Any water that passes the shaft seal of a spin rinse dryer would creep on along the shaft, which falls 10° toward the bearings, and this part must throw it off into a drain hole first. It rides on a ground 30 mm shaft at up to 2,800 rpm, inside a fixed chamber of 47 mm bore; measured from the seal's rear face, the 4 mm drain hole in the chamber's floor spans 0.5 to 4.5 mm, and the bearing housing begins at 5.5 mm. The machine runs day and night, so it may touch nothing that stands still, and 300 are needed a year.

A ring that grips the shaft and stands up from it stops the creeping film and flings it outward. I cut it from 3 mm silicone sheet: it stretches over the shaft, needs no groove or screw, and doesn't scratch the ground surface.

The 29 mm bore is stretched by 1 mm, or 3.4%, on the 30 mm shaft. Speed loosens it: 1,100 × (293 × 0.022)² gives at most 46 kPa of hoop stress, or 2.3% stretch at an assumed modulus of 2 MPa. So it should keep its grip, which a spin test is to confirm.

The outside is 44 mm as cut. Stretched and spinning it grows, but at least 0.6 mm stays free all round. Placed 1 mm behind the seal, the 3 mm ring lies wholly within the width of the drain hole and ends 1.5 mm ahead of the housing. At its rim water feels 0.022 × 293² = 1,890 m/s², about 190 g.

CAD program (OpenSCAD, mm):

```openscad
// Slinger. Stretched onto the shaft; what passes the seal is flung to the weep hole.

$fn = 96;

SEAL_D = 30;
SEAL_OD = 47;
SLINGER_T = 3;
SLINGER_GRIP = 1;

d = SEAL_OD - 3;
bore = SEAL_D - SLINGER_GRIP;
length = SLINGER_T;
eps = 0.01;

difference() {
    cylinder(d = d, h = length);
    translate([0, 0, -eps])
        cylinder(d = bore, h = length + 2 * eps);
}
```
